An optical encoder in a servo motor needs a spacer that holds its circuit board square to a turning glass disc and keeps dust off the disc, at up to 105 °C. From the board's face, z runs toward the motor's housing, which lies at z 10 and has a round recess there, 32.7 mm wide and 1 mm deep; the disc, 28 mm in diameter, turns between z 2.5 and 3.5 on the same axis. Three M2 screws pass from the board into the housing on radius 18.2, at 90°, 215° and 325°, and everything must stay within the board's 42 mm outline; 100,000 are needed a year.

The spacer's length sets the distance between board and disc, so it should hardly move with heat. PPS with 40% glass grows by about 25 × 10⁻⁶ × 10 × 85 = 0.021 mm over the 85 K from 20 to 105 °C. It is injection moulded, parted on the face that carries the board.

A closed ring keeps the dust out. Its wall is 1.3 mm thick, and its bore of 29.8 mm at the narrow end clears the disc by 0.9 mm all round. The ring is 10.7 mm long; the last 0.7 mm enters the housing's recess.

Three bosses 5 mm across, merged with the wall, stop at 10 mm and stand on the housing's face. They take the screws' clamping force straight through, so the ring isn't bent. The screws' uneven angles leave it only one place round the axis. But they are symmetrical about the screw at 90°, so the holes also match when the spacer is upside down: the ring's end then holds the board 0.7 mm too far from the disc, and the screws bend the board toward the bosses. Before the board goes on, assembly must check that the end where the ring stands out past the bosses faces the housing. All walls lean by 0.6° for the mould.

CAD program (FreeCAD, mm):

```python
"""Board support. Carries the board over the disc and keeps dust off it; z = 0 lies on the board."""

import math
import FreeCAD as App
import Part
from FreeCAD import Vector

COVER_LEN = 18
Z_BRACKET = COVER_LEN
M2_CLEAR = 2.2
LEAD_IN = 0.3
BOARD_SCREW_R = 18.2
BOARD_SCREW_ANGLES = (90, 215, 325)
MOULD_DRAFT = 0.6
Z_BOARD = 8
SUPPORT_LEN = Z_BRACKET - Z_BOARD
SUPPORT_OD, SUPPORT_WALL, SUPPORT_PILOT, SUPPORT_BOSS_D = 32.4, 1.3, 0.7, 5


def polar(r, angle):
    return Vector(r * math.cos(math.radians(angle)), r * math.sin(math.radians(angle)), 0)


def lean(length, angle):
    return length * math.tan(math.radians(angle))


BOARD_SCREWS = [polar(BOARD_SCREW_R, angle) for angle in BOARD_SCREW_ANGLES]

high, slope = SUPPORT_LEN + SUPPORT_PILOT, lean(SUPPORT_LEN + SUPPORT_PILOT, MOULD_DRAFT)
outer, inner = SUPPORT_OD / 2, SUPPORT_OD / 2 - SUPPORT_WALL

body = Part.makeCone(outer + slope, outer, high - LEAD_IN)
lead_in = Part.makeCone(outer, outer - LEAD_IN, LEAD_IN, Vector(0, 0, high - LEAD_IN))
bore = Part.makeCone(inner + slope, inner, high)
support = body.fuse(lead_in).cut(bore)

bosses = [Part.makeCone(SUPPORT_BOSS_D / 2 + slope, SUPPORT_BOSS_D / 2, SUPPORT_LEN, p) for p in BOARD_SCREWS]
holes = [Part.makeCone(M2_CLEAR / 2 + 0.05 + slope, M2_CLEAR / 2 + 0.05, SUPPORT_LEN, p) for p in BOARD_SCREWS]
support = support.multiFuse(bosses).cut(holes)

result = support.removeSplitter()
Part.show(result)
```
